The bezel frames the keypad on the front of a prosthetic ankle and holds its rubber key mat down on a 1 mm circuit board. It fits a shield-shaped recess in the metal frame. From the middle lamp, the recess reaches 25 mm down to a rounded tip and 39.7 mm up, and is 28 mm wide at 18.8 mm up. The frame's barrel-shaped front lies up to 8.6 mm above the recess floor. Three light pipes of 2 mm stand in a row at 3.7 mm pitch. Two leaf-shaped keys, 13.8 mm wide, lie above and below them, with tips 20 mm away. A name badge, about 15 x 10 mm, goes at the top. Holes of 2.4 mm pass through the frame at 8.2 mm each side and 19.3 mm up, for tapping screws of 2.2 x 9.5 mm. The board lies on the recess floor and has 2.7 mm holes in line with them. It meets thumbs, knocks and dust; 1,000 a year.

The curved face with openings, bosses and a recess is one moulding in PC-ABS, which is tough and takes paint. The face is 1.8 mm thick and follows the frame's barrel shape, 2.2 mm proud of it. A 1.4 mm skirt reaches down to the recess floor, drafted 1.5° for the pull.

Screws come from behind through the frame, so none show on the front. They enter two bosses, 4.2 mm across, with pilot holes of about 1.75 mm. Skirt and bosses stop on the frame and the board, which fixes the bezel's height and so the squeeze on the mat.

The key openings leave a gap round the rubber keys and widen toward the front, so the keys do not bind and the mould can open. The lamp holes are 1.92 mm, a press fit for the 2 mm light pipes. The badge's recess is 0.7 mm deep, which leaves 1.1 mm of wall behind it.

CAD program (CadQuery, mm):

```python
"""Keypad bezel. The origin lies on the ankle axis: x runs across the foot, z up, and the front faces -y.
The middle lamp is at x = 0, z = 62.2, and the recess floor at y = -21."""

from math import radians, tan
import cadquery as cq

BELLY_Y = 12  # the front is turned about an upright axis here: rows are (radius, z)
BELLY = [(37, -16), (36.1, 12), (37, 34), (39.7, 52), (41.6, 70), (41.3, 85), (39.8, 98)]
SHOULDER = [(37.6, 106), (33.8, 110), (27, 112.7), (14, 114.2)]
SHIELD_HALF, SHIELD_Z, SHIELD_SIDE_R, SHIELD_TOP, SHIELD_TOP_R, SHIELD_CORNER_R, SHIELD_TIP_R = 14, 81, 93, 101.5, 40, 6.5, 5
KEYPAD_FLOOR, BEZEL_PROUD, BEZEL_WALL, BEZEL_SKIRT = -21, 2.2, 1.8, 1.5
LAMP_Z = 62.2
LAMP_PITCH = 3.7
LAMP_D = 2
KEY_HALF = 7.3
KEY_SIDE_R = 32.3
KEY_TIP_R = 3.2
KEY_HEEL = 3.3
KEY_HEEL_R = 18
BADGE_INSET, BADGE_FOOT, BADGE_R, BADGE_DEPTH = 5.7, 84.8, 2.5, 0.7
KEY_BOARD_T = 1
BEZEL_SCREW_AT = (8.2, 81.5)
BEZEL_BOSS_D = 4.2
BEZEL_PILOT = (1.75, 6.8)


def across(y):
    """The workplane across the foot at y: local x is x, local y is z, and it faces the toe."""
    return cq.Workplane("XZ", origin=(0, y, 0))


def drafted(outline, plane, length, draft, inset=0.0):
    """A solid over outline(inset), which narrows by draft degrees along the plane's normal."""
    end = outline(inset + abs(length) * tan(radians(draft)))
    return plane.placeSketch(outline(inset), end.moved(cq.Location(cq.Vector(0, 0, length)))).loft(ruled=True)


def belly(proud=0.0):
    """The turned body that gives the frame its front and shoulders; proud of it lie the keypad's faces."""
    rows = [(r + proud, z) for r, z in BELLY] + [(r + proud, z + proud) for r, z in SHOULDER]
    points = [(BELLY_Y + r, z) for r, z in rows]
    return (
        cq.Workplane("YZ")
        .moveTo(*points[0])
        .spline(points[1:], includeCurrent=True)
        .lineTo(BELLY_Y, rows[-1][1])
        .lineTo(BELLY_Y, rows[0][1])
        .close()
        .revolve(360, (BELLY_Y, 0), (BELLY_Y, 1))
    )


def turned(x, y, angle):
    """A place in a sketch, turned so that a circle's seam stays clear of the outline."""
    return cq.Location(cq.Vector(x, y, 0), cq.Vector(0, 0, 1), angle)


def shield(inset=0.0):
    """The keypad's outline."""
    outline = cq.Sketch().push([(0, SHIELD_TOP - SHIELD_TOP_R)]).circle(SHIELD_TOP_R - inset)
    for side in (-1, 1):
        outline = (
            outline.reset()
            .push([turned(side * (SHIELD_HALF - SHIELD_SIDE_R), SHIELD_Z, 90)])
            .circle(SHIELD_SIDE_R - inset, mode="i")
        )
    return (
        outline.reset().vertices(">Y").fillet(SHIELD_CORNER_R - inset)
        .reset().vertices("<Y").fillet(SHIELD_TIP_R - inset)
        .reset()
    )


BEZEL_SPOTS = [(side * BEZEL_SCREW_AT[0], BEZEL_SCREW_AT[1]) for side in (-1, 1)]


def key(inset=0.0):
    """The upper key's outline, from the row of lamps; the lower key is the same, turned round."""
    return (
        cq.Sketch()
        .push([turned(KEY_HALF - KEY_SIDE_R, KEY_HEEL - 1, 180)])
        .circle(KEY_SIDE_R - inset)
        .reset()
        .push([(KEY_SIDE_R - KEY_HALF, KEY_HEEL - 1)])
        .circle(KEY_SIDE_R - inset, mode="i")
        .reset()
        .push([(0, KEY_HEEL - KEY_HEEL_R)])
        .circle(KEY_HEEL_R + inset, mode="s")
        .reset().vertices("<Y").fillet(1.6 - inset)
        .reset().vertices(">Y").fillet(KEY_TIP_R - inset)
        .reset()
    )


def badge(inset=0.0):
    outline = cq.Sketch().push([(0, SHIELD_TOP - SHIELD_TOP_R)]).circle(SHIELD_TOP_R - BADGE_INSET - inset)
    for side in (-1, 1):
        outline = (
            outline.reset()
            .push([turned(side * (SHIELD_HALF - SHIELD_SIDE_R), BADGE_FOOT + 10, 90)])
            .circle(SHIELD_SIDE_R - BADGE_INSET - 0.4 - inset, mode="i")
        )
    return (
        outline.reset()
        .push([(0, BADGE_FOOT + inset + 15)])
        .rect(40, 30, mode="i")
        .reset().vertices().fillet(BADGE_R - inset)
        .reset()
    )


def key_planes(y):
    return [cq.Workplane(cq.Plane((0, y, LAMP_Z), (way, 0, 0), (0, -1, 0))) for way in (1, -1)]


def capped(outline, plane, draft, inset, proud, length=14):
    """A drafted prism that ends on the frame's front, or proud of it."""
    return drafted(outline, plane, length, draft, inset).intersect(belly(proud))


LAMP_SPOTS = [(k * LAMP_PITCH, LAMP_Z) for k in (-1, 0, 1)]
KEY_BOARD_TOP = KEYPAD_FLOOR - KEY_BOARD_T


def bezel_outside():
    body = capped(shield, across(KEYPAD_FLOOR), 1.5, 0.15, BEZEL_PROUD)
    return body.faces("%REVOLUTION").edges().fillet(1.4)


def bezel_inside():
    """The room behind the face, less the two bosses by which it is screwed to the frame."""
    inside = capped(shield, across(KEYPAD_FLOOR + 1), 1.5, BEZEL_SKIRT, BEZEL_PROUD - BEZEL_WALL)
    for x, z in BEZEL_SPOTS:
        foot, front = cq.Vector(x, KEY_BOARD_TOP, z), cq.Vector(0, -1, 0)
        boss = cq.Solid.makeCone(BEZEL_BOSS_D / 2, BEZEL_BOSS_D / 2 + 0.15, 9, foot, front)
        pilot = cq.Solid.makeCone(BEZEL_PILOT[0] / 2 + 0.03, BEZEL_PILOT[0] / 2 - 0.03, BEZEL_PILOT[1], foot, front)
        inside = inside.cut(boss).union(pilot)
    return inside


def bezel_openings():
    """Key holes, lamp holes and the badge's recess; all but the lamp holes widen toward the front."""
    openings = [drafted(key, plane, 12, -1, 0.12) for plane in key_planes(KEY_BOARD_TOP - 2)]
    openings.append(across(KEY_BOARD_TOP - 2).pushPoints(LAMP_SPOTS).circle(LAMP_D / 2 - 0.04).extrude(12))
    openings.append(drafted(badge, across(KEY_BOARD_TOP - 2), 12, -1, 0.1).cut(belly(BEZEL_PROUD - BADGE_DEPTH)))
    return openings


def make_keypad_bezel():
    bezel = bezel_outside().cut(bezel_inside())
    for opening in bezel_openings():
        bezel = bezel.cut(opening)
    return bezel


result = make_keypad_bezel()
```
